This part closes the front of a servo motor and bolts it to a machine. Datum: shaft axis and mounting face, rearward positive.

- Machine: 54 mm square face, 40 mm pilot bore, four M4 screws on a 63 mm circle, put in from behind.
- A 30 mm pulley hub turns with its rear face at 0.
- Shaft 10 mm across from 0 rearwards, with a lip seal 10 x 15 x 3.
- Bearing 10 x 26 x 8, front face at 7.4 mm, free to slide against a wave spring 1.4 mm high.
- Housing: end face at 7 mm, bore 49 mm and 7 mm deep, O-ring 46 x 1.5.
- Four M3 tie screws at (±14, ±23.5) reach up to 4.6 mm into this part; a 2.5 mm pin at (23.8, 13.5) reaches 3 mm.
- Windings start at 19.5 mm; the insulating sleeve round them, 47 mm across, starts at 17.5 mm.
- Loads: 233 N across the bearing, 4 N m of torque.
- Coolant splash in front; 5,000 a year.

Hub, spigot, recess and ribs in one piece suit a die casting in A380, turned on both sides where parts fit.

- The plate is 7 mm thick. Tie threads 5.45 mm deep, with cores of 6.2 mm, stay blind, so coolant finds no way through the plate along a screw.
- The pilot is 2.5 mm high. A cast recess inside it, 34.5 mm across, has its floor 1.2 mm behind the face, clear of the turning hub.
- The seal sits in a 15 mm bore. A lip with an 11 mm hole separates it from the bearing seat.
- The bearing seat runs from 6 to 16 mm in a hub 33 mm across. That leaves over 3 mm of wall and stops 3.5 mm short of the windings.
- Four ribs, 2.5 mm thick, tie the hub to the spigot.
- The spigot is 48.96 mm across. Its 46.7 mm groove leaves the 1.5 mm O-ring 1.15 mm of height.

The model, in CadQuery:

```python
"""Flange."""

import math
import cadquery as cq

FRAME = 54
DRAFT = 1.5
CORE_DRAFT = 3
STOCK = 0.5  # on the turned and milled faces of the die castings
GATE_STOCK = 0.6  # on their joint faces
CAST_R = 0.5  # least inside radius of a die casting
LEAD_IN = 0.4
FLANGE_T, FLANGE_R, FLANGE_EDGE = 7, 4, 0.3
PILOT_D, PILOT_H = 40, 2.5
BOLT_CIRCLE, BOLT_HOLE = 63, 4.5
RECESS_D, RECESS_FLOOR = 34.5, 1.2  # the floor lies well behind the shaft's shoulder, clear of a hub
SPOT_D, SPOT_FLOOR = 22, 1.5
SEAL_D, SEAL_W, SEAL_Y = 15, 3, 1.5
SHAFT_PASSAGE = 11
FRONT_SEAT_FLOOR, FRONT_HUB_D, FRONT_HUB_END, FRONT_POCKET_FLOOR = 6, 33, 16, 4.5
RIBS, RIB = 4, 2.5
TIE_THREAD_DEPTH, TIE_CORE_DEPTH = 5.45, 6.2  # a bottoming tap with a lead of 1.5 pitches leaves 4.7 of full thread
SPIGOT_D, SPIGOT_BORE, SPIGOT_L = 48.96, 42, 6
GROOVE_D, GROOVE_W, GROOVE_AT = 46.7, 2, 3
DOWEL_AT = (23.8, 13.5)
DOWEL_SLIP = 2.6
DOWEL_SLIP_DEPTH = 3.6
TIE_X = 14
TIE_UP = 23.5
FRONT_BEARING = (10, 26, 8)


def corners(x, y):
    return [(x, y), (-x, y), (-x, -y), (x, -y)]


TIES = corners(TIE_X, TIE_UP)


def turned(*points, rounds=(), radius=0.8):
    """A profile of (radius, z), revolved; the corners whose numbers are in rounds get the radius."""
    section = cq.Sketch().polygon([*points, points[0]])
    for k in rounds:
        corner = cq.selectors.NearestToPointSelector((*points[k], 0))
        section = section.vertices(corner).fillet(radius).reset()
    return cq.Workplane("XZ").placeSketch(section).revolve(360, (0, 0, 0), (0, 1, 0))


def drilled(places, d, z, depth):
    """Round holes that go down from z."""
    return cq.Workplane("XY", origin=(0, 0, z)).pushPoints(places).circle(d / 2).extrude(-depth)


def spigot_outline(face, way):
    """From the spigot's end to the joint face."""
    end, r = face + way * SPIGOT_L, SPIGOT_D / 2
    return [(r - LEAD_IN, end), (r, end - way), (r, face)]


def oring_groove(face, way, at=GROOVE_AT):
    middle = face + way * at
    return middle - GROOVE_W / 2, middle + GROOVE_W / 2


def bore_outline(d, mouth, floor, inner_d):
    """A seat from its chamfered mouth to its floor, and across that to the next bore."""
    way = math.copysign(LEAD_IN, floor - mouth)
    return [(d / 2 + LEAD_IN, mouth), (d / 2, mouth + way), (d / 2, floor), (inner_d / 2, floor)]


def bored(outline):
    """What a boring bar takes out along an outline."""
    return turned((0, outline[0][1]), *outline, (0, outline[-1][1]))


def turned_off(outline, beyond):
    """What a turning tool takes off outside an outline."""
    (r, start), end = outline[0], outline[-1][1]
    return turned((r, start + beyond), *outline, (FRAME, end), (FRAME, start + beyond))


def cast_collar(r, foot, top):
    """A round boss that stands on a cast face, with draft and a radius at its foot."""
    under = foot + math.copysign(1, foot - top)
    return turned((0, top), (r, top), (r + 0.15, foot), (r + 1, foot), (r + 1, under), (0, under), rounds=(2,), radius=CAST_R)


def groove(inner_d, outer_d, z0, z1):
    return turned((inner_d / 2, z0), (outer_d / 2, z0), (outer_d / 2, z1), (inner_d / 2, z1))


PILOT_OUTLINE = [(RECESS_D / 2 - 1, -PILOT_H), (PILOT_D / 2 - LEAD_IN, -PILOT_H), (PILOT_D / 2, LEAD_IN - PILOT_H), (PILOT_D / 2, 0)]
SEAL_SEAT = [(SPOT_D / 2 + SPOT_FLOOR - RECESS_FLOOR, RECESS_FLOOR), (SPOT_D / 2, SPOT_FLOOR), *bore_outline(SEAL_D, SPOT_FLOOR, SEAL_Y + SEAL_W, SHAFT_PASSAGE)]
FRONT_SEAT = bore_outline(FRONT_BEARING[1], FRONT_HUB_END, FRONT_SEAT_FLOOR, SHAFT_PASSAGE)


def at_rib_end(edge):
    """Whether an edge is one where a diagonal rib runs into the hub or the spigot."""
    c = edge.Center()
    return edge.geomType() != "LINE" and min(abs(c.x), abs(c.y)) > 9 and math.hypot(c.x, c.y) < SPIGOT_BORE / 2


def flange_casting():
    parting, spigot_end = FLANGE_T + GATE_STOCK, FLANGE_T + SPIGOT_L
    pilot, spigot, seat, seal = PILOT_D / 2 + STOCK, SPIGOT_D / 2 + STOCK, FRONT_BEARING[1] / 2 - STOCK, SEAL_D / 2 - STOCK
    top = -PILOT_H - STOCK
    hub = FRONT_HUB_D / 2

    plate = (
        cq.Workplane("XY", origin=(0, 0, parting))
        .placeSketch(cq.Sketch().rect(FRAME, FRAME).vertices().fillet(FLANGE_R))
        .extrude(-(parting + STOCK), taper=DRAFT)
        .faces("<Z").edges().chamfer(FLANGE_EDGE + STOCK)
    )
    recess = turned((0, top), (RECESS_D / 2 + 0.05, top), (RECESS_D / 2 - 0.3, RECESS_FLOOR), (seal, RECESS_FLOOR),
                    (seal - 0.3, SEAL_Y + SEAL_W - STOCK), (0, SEAL_Y + SEAL_W - STOCK), rounds=(2, 4))
    pocket = turned((0, spigot_end), (SPIGOT_BORE / 2, spigot_end), (SPIGOT_BORE / 2 - 0.5, FRONT_POCKET_FLOOR), (0, FRONT_POCKET_FLOOR), rounds=(2,))
    bearing_hub = turned((0, FRONT_POCKET_FLOOR), (hub + 1.2, FRONT_POCKET_FLOOR), (hub + 0.3, FRONT_POCKET_FLOOR + 1), (hub, spigot_end - 1),
                         (hub - 0.4, FRONT_HUB_END), (seat, FRONT_HUB_END), (seat - 0.55, FRONT_SEAT_FLOOR + STOCK), (0, FRONT_SEAT_FLOOR + STOCK), rounds=(2, 6))
    ribs = (  # ribs from hub to spigot
        cq.Workplane("XY", origin=(0, 0, FRONT_POCKET_FLOOR))
        .polarArray((hub + SPIGOT_BORE / 2) / 2, 180 / RIBS, 360, RIBS)
        .rect(SPIGOT_BORE / 2 - hub + 3, RIB)
        .extrude(SPIGOT_L, taper=CORE_DRAFT)
    )
    return (
        plate
        .union(cast_collar(pilot, -STOCK, top))
        .union(cast_collar(spigot, parting, spigot_end))
        .cut(recess)
        .cut(pocket)
        .union(bearing_hub)
        .union(ribs)
        .edges().filter(at_rib_end).fillet(CAST_R)
    )


bolt = BOLT_CIRCLE / 2 / math.sqrt(2)

result = (
    flange_casting()
    .cut(turned_off(PILOT_OUTLINE, -1))
    .cut(turned_off(spigot_outline(FLANGE_T, 1), 1))
    .cut(groove(GROOVE_D, FRAME, *oring_groove(FLANGE_T, 1)))
    .cut(bored(SEAL_SEAT))
    .cut(bored(FRONT_SEAT))
    .cut(drilled([(0, 0)], SHAFT_PASSAGE, FRONT_SEAT_FLOOR, FRONT_SEAT_FLOOR))
    .cut(drilled(corners(bolt, bolt), BOLT_HOLE, FLANGE_T + 1, FLANGE_T + 2))
    .cut(drilled(TIES, 3, FLANGE_T, TIE_THREAD_DEPTH))
    .cut(drilled(TIES, 2.5, FLANGE_T, TIE_CORE_DEPTH))
    .cut(drilled([DOWEL_AT], DOWEL_SLIP, FLANGE_T, DOWEL_SLIP_DEPTH))
)
```
